Two of these hold a 9.5 kg battery down in the sheet-steel drawer of a mobile robot, and 400 are needed a year. The battery is 200 mm wide and 135 mm high and stands on the drawer's floor. Pairs of M4 studs rise from that floor 113 mm either side of the centreline, and the drawer's side walls begin at 126 mm. Foam pads 40 mm long and 5 mm thick, centred 76 mm either side, go on top of the battery and should be squeezed to 3.5 mm. Cable clips hang 154 mm above the drawer's floor. If the robot is laid on its side or turned upside down, these two parts carry the battery's whole weight, 47 N each. If it is tipped up on end, a drawer handle behind the battery and a frame bulkhead ahead of it, each 0.5 mm away, stop it. The space is dry and indoors.

A top-hat strip does the whole job in one piece: four bends, two feet and no separate clamp. It is laser cut from 1.9 mm DC01, bent and zinc plated.

The inside is 201 mm wide, which leaves 0.5 mm beside the battery on each side and keeps it from shifting. The inside height of 138.5 mm is the battery's 135 plus the 3.5 mm of squeezed foam, so the feet come down solid on the drawer and set the squeeze. Outside it is 140.4 mm high, well under the clips.

At 30 mm wide, the bridge bends little. Upside down, the battery's weight puts 23.5 N on each pad, 25.5 mm from the leg: 23.5 x 25.5 / 18 = 33 MPa. On its side, it puts 47 N on one leg of each strap. The battery's flat side shares this between the leg's foot and its top, 23.5 N each, and the bridge passes half of the top's share to the other leg: 11.75 x 135 / 18 = 88 MPa at most, where the softest DC01 yields at 140 MPa. The feet end at 122 mm, inside the drawer's walls, and their 5.5 mm holes forgive the spread of four bends over the M4 studs. An M4 nut is only 7 mm across flats and would bear on one side of such a hole when off centre, so a 9 mm washer goes under each.

The model, in build123d:

```python
"""Battery strap."""

import math
from build123d import *

T_POST = 1.9
LOOSE = {4: 5.5, 6: 7.5}  # through welded pieces and across bends
FOAM_SQUEEZED = 3.5
BATTERY_W = 200
BATTERY_H = 135
BATTERY_PLAY = 0.5
STUD_X = 113
HAT_W = 244
STRAP_W = 30


def pair(pitch, at=(0, 0), along="y"):
    return [(at[0] + s * pitch / 2 * (along == "x"), at[1] + s * pitch / 2 * (along == "y")) for s in (1, -1)]


def outline(corners, plane=Plane.XY):
    """A face through corners (u, v) or (u, v, radius)."""
    points, ends, edges = [Vector(c[0], c[1]) for c in corners], [], []
    for k, corner in enumerate(corners):
        p = points[k]
        a, b = (points[k - 1] - p).normalized(), (points[(k + 1) % len(points)] - p).normalized()
        half, r = math.radians(a.get_angle(b)) / 2, corner[2] if len(corner) > 2 else 0
        ends.append((p + a * (r / math.tan(half)), p + (a + b).normalized() * (r / math.sin(half) - r), p + b * (r / math.tan(half))) if r else (p, p, p))
    for k, (start, middle, end) in enumerate(ends):
        if (start - ends[k - 1][2]).length > 1e-6:
            edges.append(Edge.make_line(ends[k - 1][2], start))
        if (end - start).length > 1e-6:
            edges.append(Edge.make_three_point_arc(start, middle, end))
    return plane * Face(Wire(edges))


def folded(path, t, plane=Plane.XY, r=None):
    """The section of a bent sheet: one face follows the path, the metal lies to its left, and the inside radius is r (one thickness if left out)."""
    r, points = r or t, [Vector(*p) for p in path]
    ways = [(b - a).normalized() for a, b in zip(points, points[1:])]
    near, far = [], []
    for p, a, b in zip(points, [ways[0], *ways], [*ways, ways[-1]]):
        turn, q = a.cross(b).Z, p + Vector(-a.Y - b.Y, a.X + b.X) * (t / (1 + a.dot(b)))
        radii = (0, 0) if abs(turn) < 1e-9 else (r + t, r) if turn > 0 else (r, r + t)
        near.append((p.X, p.Y, radii[0]))
        far.append((q.X, q.Y, radii[1]))
    return outline(near + far[::-1], plane)


def hat(width, top, height, t):
    """A top-hat section across x that stands on z = 0; top and height are outside sizes."""
    half = [(width / 2, 0), (top / 2 - t, 0), (top / 2 - t, height - t)]
    return folded([(-x, z) for x, z in half] + half[::-1], t, Plane.XZ)


with BuildPart() as strap:
    extrude(hat(HAT_W, BATTERY_W + 2 * (T_POST + BATTERY_PLAY), BATTERY_H + FOAM_SQUEEZED + T_POST, T_POST), STRAP_W / 2, both=True)
    with Locations(*pair(2 * STUD_X, along="x")):
        Hole(LOOSE[4] / 2)

result = strap.part
```
